Before a compass is carried, this part raises the tail of a spring lifter that takes the card off its pivot. It runs on the case's floor inside a 46.4 mm bore, which meets the floor in a 0.4 mm radius; taking the tail as 0° and the floor as zero height, the tail narrows from 2.2 mm wide at radius 19.2 mm to 1.6 mm at its tip, at radius 21.3 mm, rests at 0.8 mm and must rise to 4.8 mm, pressing down with about 2 N. An M2 stud at 20°, 2.3 mm high, moves the part 20° clockwise along a wall slot that is 2.8 mm high and open from −4.4° to 24.4°, through which dust must not enter; the tilting card comes down to 4.9 mm.

Two jobs shape this piece: a wedge for the tail and a shutter for the slot. It is a curved block milled from C360 brass, which is non-magnetic.

The block fills radius 19.2 to 23.2 mm and is 4.8 mm high, just under the card at full tilt. It spans 51°, from −6° to 45°, so it covers the slot at both ends of its 20° travel.

The tail rests on a land 0.8 mm high. The ramp starts 1.7 mm to the side and climbs 4 mm over 4.8 mm, about 40°, with a 1.6 mm radius at its foot to ease the start. At the end of travel the tail has reached the level top, so its spring force no longer drives the slide back.

The ramp is cut only out to 21.7 mm from the axis, leaving a thin wall behind it to keep the slot shut. The stud's thread goes through the solid part, and the lower edges are chamfered to clear the corner of the case.

The model, in OpenSCAD:

```openscad
// Lock slide.

$fn = 96;

eps = 0.01;

CORNER = 0.4;  // chamfer on the lower edges, to clear the case's corner radius
STUD_THREAD = 2;
BORE_R = 23.2;
FLOOR_Z = 2.8;
STUD_Z = 5.1;
LOCK_TRAVEL = 20;
SLIDE_R = 19.2;
SLIDE_FROM = -6;
SLIDE_ARC = 51;
SHUTTER_X = 21.7;
LAND_H = 0.8;
RAMP_FROM = 1.7;
RAMP_L = 4.8;
RAMP_H = 4;
RAMP_ROUND = 1.6;

top = LAND_H + RAMP_H;

// chamfers the lower edge of the end face that lies along +x
module end_chamfer() {
    rotate([90, 0, 90])
        linear_extrude(BORE_R + 1)
            polygon([[-eps, -eps], [CORNER + eps, -eps], [-eps, CORNER + eps]]);
}

module slide() {
    rotate(SLIDE_FROM)
        difference() {
            rotate_extrude(angle = SLIDE_ARC, $fn = 360)
                polygon([
                    [SLIDE_R + CORNER, 0],
                    [BORE_R - CORNER, 0],
                    [BORE_R, CORNER],
                    [BORE_R, top],
                    [SLIDE_R, top],
                    [SLIDE_R, CORNER]
                ]);
            end_chamfer();
            rotate(SLIDE_ARC) mirror([0, 1, 0]) end_chamfer();
        }
}

module ramp() {
    slope = atan2(RAMP_H, RAMP_L);
    round_y = RAMP_FROM - RAMP_ROUND * tan(slope / 2);
    round_z = LAND_H + RAMP_ROUND;
    steps = 16;

    rotate([90, 0, 90])
        linear_extrude(SHUTTER_X)
            polygon(concat(
                [[-RAMP_L, LAND_H]],
                [for (i = [0 : steps])
                    let (a = slope * i / steps)
                    [round_y + RAMP_ROUND * sin(a), round_z - RAMP_ROUND * cos(a)]],
                [[RAMP_FROM + RAMP_L + eps * RAMP_L / RAMP_H, top + eps],
                 [-RAMP_L, top + eps]]
            ));
}

module stud_hole() {
    translate([0, 0, STUD_Z - FLOOR_Z])
        rotate([0, 90, LOCK_TRAVEL])
            cylinder(h = 2 * BORE_R, r = STUD_THREAD / 2);
}

difference() {
    slide();
    ramp();
    stud_hole();
}
```
